- Turned by a knob, it raises and lowers a cutting torch by 20 mm and must hold any height unaided.
- Datum: top face of a brass bush, z up.
- Bush: 10 bore from z 0 down to −6, then 13 bore below.
- Torch post in the 13 bore: tapped M8, 30 deep from its upper end, which moves between z −29.1 and −9.1. The post can't turn.
- Knob above the bush: 10 bore for its first 17, then a 7 mm square hole up to 31. A washer and an M4 screw hold it from above.
- Play up and down: about 0.15.
- Load 20 N either way; heat and dust.
- Yearly number: 400.

The M8 coarse thread moves the post 1.25 per turn and won't run back under 20 N, so no lock is needed. I turn the screw from 303 stainless, which doesn't rust in the post.

A collar 12.6 across and 2.5 thick bears under the bush's shoulder at z −6. It ends at z −8.5, 0.6 above the post's highest point. The thread runs down to z −37.1, so at the lowest setting 8 mm, one diameter, is still engaged.

The 9.96 shaft ends at z 17.15. That shoulder stops the knob 0.15 above the bush, and the play stays however hard the M4 screw is tightened. Above it a 6.9 square drives the knob. It ends 0.5 below the knob's top, so the washer presses on the knob and not on the shaft.

The model, in build123d:

```python
"""Lift screw. Z is up, but z = 0 lies 92.14 below the bush's top face, which is at BUSH_TOP."""

import math
from collections import namedtuple
from build123d import *

RAIL_T = 3.04
RIB_H = 3
RAIL_TOP = RAIL_T + RIB_H
TREAD_D = 62
AXLE_Z = RAIL_TOP + TREAD_D / 2
SLOPE = 30
BAR_AT = (-42, 59)
KNOB_H = 31
KNOB_SQUARE = 7
SHAFT_SQUARE, LIFT_FLOAT = KNOB_SQUARE - 0.1, 0.15  # the shafts' squares slip into the knobs; end play of the lift screw in its bush
BLOCK_SIZE = (23, 72.5, 28)
BUSH_H = 11
BODY = Location((0, 0, AXLE_Z), (0, -SLOPE, 0))
X, Y, Z = Vector(1, 0, 0), Vector(0, 1, 0), Vector(0, 0, 1)
COARSE = {2: 0.4, 3: 0.5, 4: 0.7, 5: 0.8, 6: 1, 8: 1.25, 10: 1.5, 12: 1.75}


def side_point(point, y=0):
    return Vector(point[0], y, point[1])


def at(origin, axis=Z, x=None):
    """A place whose Z is the axis."""
    return Plane(origin, x_dir=x or (Y if abs(Vector(axis).X) > 0.99 else (X - axis * axis.X)), z_dir=axis).location


def from_body(point):
    return (BODY * Pos(point)).position


LIFT_X, _, BAR_Z = from_body(side_point(BAR_AT))
BLOCK_TOP = BAR_Z + BLOCK_SIZE[2] / 2


def outline(points, plane=Plane.XY):
    """A closed outline through points (x, y), or (x, y, radius) at a rounded corner."""
    corners = []
    for before, point, after in zip(points[-1:] + points[:-1], points, points[1:] + points[:1]):
        here = Vector(*point[:2])
        back, on = (Vector(*before[:2]) - here).normalized(), (Vector(*after[:2]) - here).normalized()
        if len(point) < 3 or not point[2]:
            corners.append([here])
            continue
        half = math.radians(back.get_angle(on)) / 2
        reach, rise = point[2] / math.tan(half), point[2] / math.sin(half) - point[2]
        corners.append([here + back * reach, here + (back + on).normalized() * rise, here + on * reach])
    edges = []
    for corner, following in zip(corners, corners[1:] + corners[:1]):
        if len(corner) == 3:
            edges.append(Edge.make_three_point_arc(*corner))
        if (following[0] - corner[-1]).length > 1e-6:
            edges.append(Edge.make_line(corner[-1], following[0]))
    return plane * Face(Wire(edges))


def profile(start, outside, inside=(), edge=0.4):
    """Half section (r, z) of a turned piece. From z = start each row (diameter, z) runs on to its z; two diameters make a cone.
    Corners are chamfered by edge as lead-ins, but for those of narrow grooves."""
    def run(rows):
        points, z = [], start
        for d, end in rows:
            first, last = d if isinstance(d, tuple) else (d, d)
            points += [p for p in ((first / 2, z), (last / 2, end)) if p not in points[-1:]]
            z = end
        return points

    ring = run(outside) + run(inside or [(0, outside[-1][1])])[::-1]
    points = [Vector(*p) for p in ring]
    count = len(points)
    turn = [(points[k] - points[k - 1]).normalized().cross((points[(k + 1) % count] - points[k]).normalized()).Z for k in range(count)]
    result = []
    for k, here in enumerate(points):
        back, on = points[k - 1] - here, points[(k + 1) % count] - here
        groove = any(turn[(k + s) % count] < -0.99 > turn[(k + 2 * s) % count] and turn[(k + 2 * s) % count] < -0.99
                     and abs(points[(k + s) % count].Y - points[(k + 2 * s) % count].Y) < 3 for s in (-1, 1))
        size = math.floor(min(edge, 0.4 * back.length, 0.4 * on.length) * 10 + 1e-6) / 10
        if turn[k] > 0.99 and here.X > 0 and size >= 0.2 and not groove:
            result += [tuple(here + way.normalized() * size)[:2] for way in (back, on)]
        elif abs(turn[k]) > 1e-9:
            result.append(ring[k])
    return result


def half_section(points):
    return outline(points, Plane.XZ)


Bore = namedtuple("Bore", "kind at along d depth pitch sink", defaults=(None, 0))


def thread_pitch(hole):
    return hole.pitch or COARSE[hole.d]


def pilot(hole):
    """Diameter and depth of the drill that goes first."""
    if hole.kind == "tap":
        return round(hole.d - thread_pitch(hole) + 0.01, 1), hole.depth + 2.2 * thread_pitch(hole)
    return (round(hole.d - (0.2 if hole.d < 13 else 0.5), 1), hole.depth + 0.6) if hole.kind == "ream" else (hole.d, hole.depth)


def flat_bottomed(hole):
    return hole.kind in ("flat", "bore") or hole.kind == "tap" and hole.d > 14


def holes(bores):
    """Cuts these holes from the part that is being built."""
    for hole in bores:
        d, depth = pilot(hole)
        point = 0 if flat_bottomed(hole) else d / 2 / math.tan(math.radians(59))
        sink = hole.sink or (hole.d + 0.8) * (hole.kind in ("ream", "bore"))
        mouth = [(sink / 2, 0), (hole.d / 2, (sink - hole.d) / 2)] if sink > hole.d else [(hole.d / 2, 0)]
        floor = [(d / 2, hole.depth), (d / 2, depth)] if depth > hole.depth else []
        with Locations(at(hole.at, Vector(hole.along).normalized())):
            add(Solid.revolve(half_section([(0, 0), *mouth, (hole.d / 2, hole.depth), *floor, (0, depth + point)]), 360, Axis.Z), mode=Mode.SUBTRACT)


def square_end(size, z0, z1):
    """Mills the end of the shaft that is being built to a square."""
    with BuildSketch(Plane.XY.offset(z0)) as waste:
        Rectangle(30, 30)
        Rectangle(size, size, mode=Mode.SUBTRACT)
    extrude(waste.sketch, z1 - z0, mode=Mode.SUBTRACT)


KNOB_SEAT = 17
BUSH_TOP = BLOCK_TOP + BUSH_H
LIFT_KNOB_Z = BUSH_TOP + LIFT_FLOAT
LIFT_SCREW_TOP = LIFT_KNOB_Z + KNOB_H - 0.5
LIFT_SCREW = profile(55, [(8, BUSH_TOP - 10.5), (6.3, BUSH_TOP - 8.5), (12.6, BUSH_TOP - 6), (9.96, LIFT_KNOB_Z + KNOB_SEAT), (9.4, LIFT_SCREW_TOP)], edge=0.3)
LIFT_SCREW_HOLES = [Bore("tap", (0, 0, LIFT_SCREW_TOP), -Z, 4, 9)]

with BuildPart() as screw:
    revolve(half_section(LIFT_SCREW), Axis.Z)
    square_end(SHAFT_SQUARE, LIFT_KNOB_Z + KNOB_SEAT, LIFT_SCREW_TOP)
    holes(LIFT_SCREW_HOLES)

result = screw.part
```
